Design the moving stem of a squeeze-operated air valve. Zero is the front end of the bush it slides in; plus is into the tool.

The bush has a 7 mm guide from 0 to 12, a 7.6 mm throat to 17.4, and a conical seat opening to 10 mm at 19.5. Four 4 mm ports in the throat, centred at 14.5, lead to the hammer. Live air at 6 bar stands behind the seat and must not escape through the guide.

A lever in front pushes the stem in by 7.4 mm, with up to 60 N, and tilts up to 15 degrees as it does so. Released, it stands at -14.5, and the valve must then always shut.

A spring, 9.4 mm outside and 7.8 mm inside, pushes from a wall at 35.5. It may not be squeezed below 7 mm. The air is damp and oily. Quantity: 4,000 a year.

The stem has to seal twice, and to shut by air pressure as well as by its spring. It is turned from 303 stainless, because the air is damp.

The tip is rounded to 3.4 mm, so the tilting lever rolls and slides on it. It ends at -14, half a millimetre short of the released lever, so the valve always seats. A 6.94 mm land runs in the guide, with a groove for a 4.2 x 1.5 O-ring squeezed 12%.

Behind it, a 4 mm neck lets the air through. A 4.5 x 2 O-ring does the sealing on the seat, held between a 7.5 mm collar and a 9.4 mm head. The collar also steadies the stem in the throat as it starts to lift.

The head carries the spring, and a 7 mm tail centres it. The tail would meet the wall after 8.2 mm, before the spring is squeezed below 7 mm.

The part in OpenSCAD (millimetres):

```openscad
// Valve stem. z runs into the tool; the front end of the bush, the brief's zero, is at z = -25.5.

$fn = 96;

EDGE = 0.5;
STEM_D = 7;
STEM_TIP = -39.5;
STEM_TIP_R = 3.4;
STEM_PLAY = 0.06;
STEM_TRAVEL = 8.2;
STEM_SEAL_V = -23;
STEM_GROOVE_D = 4.35;
STEM_GROOVE_W = 2;
// stretched into its groove
SEAT_SEAL = [4.5, 2];
SEAT_SEAL_V = -7.5;
SEAT_GROOVE_D = 4.8;
// keeps the seat O-ring captive, and steadies the stem in the throat as it starts to lift
COLLAR_D = 7.5;
COLLAR_H = 1;
// the neck leaves the rear half of the ports clear at full lift
STEM_NECK_D = 4;
STEM_NECK_FROM = -18.5;
POPPET_D = 9.4;
POPPET_TO = -5.5;
STEM_TAIL_D = 7;
CAP_FLOOR = 10;
STEM_END = CAP_FLOOR - STEM_TRAVEL;

// Half section of a round body about z from its outside [diameter, z], closed on the axis at both ends.
module half_section(profile) {
    polygon([
        [0, profile[0][1]],
        for (p = profile) [p[0] / 2, p[1]],
        [0, profile[len(profile) - 1][1]]
    ]);
}

// Half section of a ring.
module ring_section(bore, d, start, end) {
    translate([bore / 2, start])
        square([(d - bore) / 2, end - start]);
}

// Grooves: [diameter, from, to]
SEAT_GROOVE = [SEAT_GROOVE_D, SEAT_SEAL_V - SEAT_SEAL[1] / 2, SEAT_SEAL_V + SEAT_SEAL[1] / 2];
STEM_GROOVES = [
    [STEM_GROOVE_D, STEM_SEAL_V - STEM_GROOVE_W / 2, STEM_SEAL_V + STEM_GROOVE_W / 2],
    [STEM_NECK_D, STEM_NECK_FROM, SEAT_GROOVE[1] - COLLAR_H],
    SEAT_GROOVE
];
STEM_OUTSIDE = [
    // rounded tip
    for (a = [-90 : 360 / $fn : 0])
        [STEM_D - STEM_PLAY - 2 * STEM_TIP_R * (1 - cos(a)), STEM_TIP + STEM_TIP_R * (1 + sin(a))],
    [STEM_D - STEM_PLAY, STEM_NECK_FROM + 1],
    [COLLAR_D, STEM_NECK_FROM + 1],
    [COLLAR_D, SEAT_GROOVE[2]],
    [POPPET_D, SEAT_GROOVE[2]],
    [POPPET_D, POPPET_TO],
    [STEM_TAIL_D, POPPET_TO],
    [STEM_TAIL_D, STEM_END - EDGE],
    [STEM_TAIL_D - 2 * EDGE, STEM_END]
];

module valve_stem() {
    rotate_extrude()
        difference() {
            half_section(STEM_OUTSIDE);
            for (g = STEM_GROOVES)
                ring_section(g[0], POPPET_D + 1, g[1], g[2]);
        }
}

valve_stem();
```
